Loose electrics and a fast belt share the space between two upright brackets in a combat robot. This part keeps them apart. Datum: inner face of bracket A, under the arm's pivot, on the chassis floor (behind / across / up, mm).

- Bracket B's face is 60.6 across. It has holes for 3.5 × 19 screws at 4 and 24 behind, 7 up, through 10 mm. Its rear is round, 21 in radius about the belt pulley's centre, and ends 63.5 behind.
- Bracket A has a notch in its foot from 4.8 to 10.2 behind, 3.2 high, 4.2 deep. It ends 21.5 behind.
- Belt pulley: 21 across, centred 42.5 behind and 21 up, from 37 to 56 across.
- The saw blade swings down to 78 behind.
- To hold: controller 38 × 20 × 9, plugs 16 × 16 × 8 and 14 × 10 × 5.2, two plugs 14 × 8 × 2.6, fuse holder 18 × 12 × 9, three 3.5 mm motor leads going round bracket B's rear.
- The fuse must come out from outside bracket A.
- Fights bring hard knocks. Two a year.

Cable ties hold parts of any shape and survive knocks, so the tray is a 3 mm PETG floor with ways for ties, printed flat.

A 2.4 mm wall, 20 high, runs slantwise past the pulley and then straight across until it is level with bracket B's face, ending 72 behind, short of the blade. Bracket B's rear ends sooner, so a gap stays between the two: 6 mm at 21 up, where the round rear reaches furthest, and 16 at the tray's floor. The controller stands on edge against its safe side, turned 35°, with its other face open to the air. The motor leads are tied further along the same wall, 5 mm before its end. A slack lead could slip through the gap to the pulley, so they must run taut from the tie to the motor.

The two supply plugs sit either side of a 9 mm post, with the small plugs on top, and one tie holds all four. The fuse holder lies on a tongue that passes behind bracket A, so the fuse pulls outward.

A tenon, 5 wide and 4 long, slides into bracket A's notch and needs no screw. At bracket B a block 10 thick and 12 high takes the two screws in 2.8 mm pilot holes, with 9 mm of each screw in the plastic: about 6 of full thread, and the point.

CAD program (OpenSCAD, mm):

```openscad
// Electrics tray. z = 0 lies on the chassis floor, x runs behind from under the pivot, and y = 0 lies 14 across from bracket A's inner face.
// The servo bracket is bracket A, and the motor bracket is bracket B. The plates, gear and shims are the arm's, and their stack sets the room between the brackets. The tray spaces the brackets, and its wall keeps the controller and the phase leads from the belt

$fn = 96;
eps = 0.01;

PLATE_T = 10;  // side plates and brackets
PLATE_GAP = 26;
SHIM_T = 0.5;
FLOAT = 0.1;  // end float at each shim and thrust bearing
SHIM_ROOM = SHIM_T + FLOAT;
GEAR_W = 11;
GEAR_HUB_H = 2.4;
GEAR_Y = -GEAR_HUB_H - GEAR_W;  // the gear's outer face
SERVO_BRACKET_Y = GEAR_Y - SHIM_ROOM;  // inner faces of the brackets and of the far plate
FAR_PLATE_Y = PLATE_T + PLATE_GAP;
MOTOR_BRACKET_Y = FAR_PLATE_Y + PLATE_T + SHIM_ROOM;
LEAD_IN = 0.5;
TRAY_T = 3;
WALL_T = 2.4;
TIE_SLOT = [3, 1.2];
TENON_X = 5;  // under the servo bracket's foot
TENON = [5, 4];
UPSTAND = [28, 10, 12];  // against the motor bracket
TRAY_SCREWS = [[4, 7], [24, 7]];
TRAY_PILOT_D = 2.8;
TRAY_NECK_X = 20;
GUARD_REAR = 72;
POST_W = 9;
PLUG_SIZE = [16, 16, 8];  // XT60
SUPPLY_PLUG_SIZE = [14, 10, 5.2];  // XT30
RECEIVER_PLUG_SIZE = [14, 8, 2.6];  // JR
HOLDER_SIZE = [18, 12, 9];
CONTROLLER_SIZE = [38, 20, 9];
PLUG_AT = [-5, 9];
FUSE_AT = [29, -11.5];
CONTROLLER_AT = [35.5, 3];
CONTROLLER_TURN = 35;
PLUG_TIE_X = 5;
FUSE_TIE_Y = -27;
CONTROLLER_TIES = [10, 28];
MOTOR_TIE_Y = 42;
PHASE_BUNDLE = 11;
TIE_HEAD = [4, 4.5, 3.3];
GUARD_H = CONTROLLER_SIZE[1];
PLUGS_NEAR = PLUG_AT[1] - PLUG_SIZE[2];  // the XT60 and the XT30 stand either side of a post, and both receiver plugs lie on top
PLUGS_FAR = PLUGS_NEAR + 2 * RECEIVER_PLUG_SIZE[1];

function polar(r, angle, centre = [0, 0]) = centre + r * [cos(angle), sin(angle)];

// A point so far along the controller's back, and so far out toward its heat spreader.
function beside_controller(along, out) =
    polar(out, CONTROLLER_TURN - 90, polar(along, CONTROLLER_TURN, CONTROLLER_AT));

function at_x(x, out) =
    beside_controller((x - beside_controller(0, out)[0]) / cos(CONTROLLER_TURN), out);

fuse_front = FUSE_AT[0] - HOLDER_SIZE[1] / 2;
fuse_rear = FUSE_AT[0] + HOLDER_SIZE[1] / 2;
fuse_end = FUSE_AT[1] - HOLDER_SIZE[0] - 1;
edge = CONTROLLER_SIZE[2];
upstand_y = MOTOR_BRACKET_Y - UPSTAND[1];
slot_z = TRAY_T - TIE_SLOT[1];
post_far = PLUGS_FAR - SUPPLY_PLUG_SIZE[2];
tenon_end = SERVO_BRACKET_Y - TENON[1];
tenon_rear = TENON_X + TENON[0];
guard_r = 2 * WALL_T;
arc_steps = 16;

module floor_outline() {
    polygon([
        [TENON_X, tenon_end + LEAD_IN],
        [TENON_X + LEAD_IN, tenon_end],
        [tenon_rear - LEAD_IN, tenon_end],
        [tenon_rear, tenon_end + LEAD_IN],
        [tenon_rear, SERVO_BRACKET_Y],
        [fuse_front, SERVO_BRACKET_Y],
        [fuse_front, fuse_end],
        [fuse_rear, fuse_end],
        at_x(fuse_rear, edge),
        at_x(GUARD_REAR, edge),
        [GUARD_REAR, MOTOR_BRACKET_Y],
        [0, MOTOR_BRACKET_Y],
        [0, upstand_y],
        [TRAY_NECK_X, upstand_y],
        [TRAY_NECK_X, PLUGS_FAR],
        [0, PLUGS_FAR],
        [0, PLUGS_NEAR - 2],
        [TENON_X, PLUGS_NEAR - 2]
    ]);
}

module tray_floor() {
    difference() {
        linear_extrude(TRAY_T) floor_outline();

        // A way for each tie
        for (along = CONTROLLER_TIES)
            translate(concat(beside_controller(along, (edge - WALL_T) / 2), [slot_z]))
                rotate(CONTROLLER_TURN)
                    tie_way(TIE_SLOT[0], edge + WALL_T + 6);
        translate([PLUG_TIE_X, (PLUGS_NEAR + PLUGS_FAR) / 2, slot_z])
            tie_way(TIE_SLOT[0], PLUGS_FAR - PLUGS_NEAR + 2 * TIE_HEAD[0]);
        translate([FUSE_AT[0], FUSE_TIE_Y, -eps])
            tie_way(HOLDER_SIZE[1] + 2 * eps, TIE_SLOT[0]);
    }
}

// Open at one face of the floor
module tie_way(length, width) {
    translate([-length / 2, -width / 2, 0])
        cube([length, width, TIE_SLOT[1] + eps]);
}

module guard() {
    difference() {
        translate([0, 0, TRAY_T])
            linear_extrude(GUARD_H)
                polygon(concat(
                    [beside_controller(0, 0)],
                    [for (i = [0:arc_steps])
                        polar(guard_r, (CONTROLLER_TURN - 90) * (1 - i / arc_steps),
                              at_x(GUARD_REAR - guard_r, -guard_r))],
                    [[GUARD_REAR, MOTOR_BRACKET_Y],
                     [GUARD_REAR - WALL_T, MOTOR_BRACKET_Y],
                     at_x(GUARD_REAR - WALL_T, -WALL_T),
                     beside_controller(0, -WALL_T)]
                ));
        translate([GUARD_REAR - WALL_T - eps, MOTOR_TIE_Y - TIE_SLOT[0] / 2,
                   TRAY_T + GUARD_H - PHASE_BUNDLE - TIE_SLOT[1]])
            cube([WALL_T + 2 * eps, TIE_SLOT[0], TIE_SLOT[1]]);
    }
}

module plug_post() {
    translate([PLUG_TIE_X, 0, 0])
        rotate([90, 0, 90])
            linear_extrude(POST_W, center = true)
                polygon([
                    [PLUG_AT[1], TRAY_T],
                    [post_far, TRAY_T],
                    [post_far, TRAY_T + SUPPLY_PLUG_SIZE[1]],
                    [PLUGS_FAR, TRAY_T + SUPPLY_PLUG_SIZE[1] + SUPPLY_PLUG_SIZE[2]],
                    [PLUGS_FAR, TRAY_T + PLUG_SIZE[1]],
                    [PLUG_AT[1], TRAY_T + PLUG_SIZE[1]]
                ]);
}

module upstand() {
    translate([0, upstand_y, 0])
        difference() {
            cube(UPSTAND);
            for (p = TRAY_SCREWS)
                translate([p[0], -eps, p[1]])
                    rotate([-90, 0, 0])
                        cylinder(d = TRAY_PILOT_D, h = UPSTAND[1] + 2 * eps);
        }
}

union() {
    tray_floor();
    guard();
    plug_post();
    upstand();
}
```
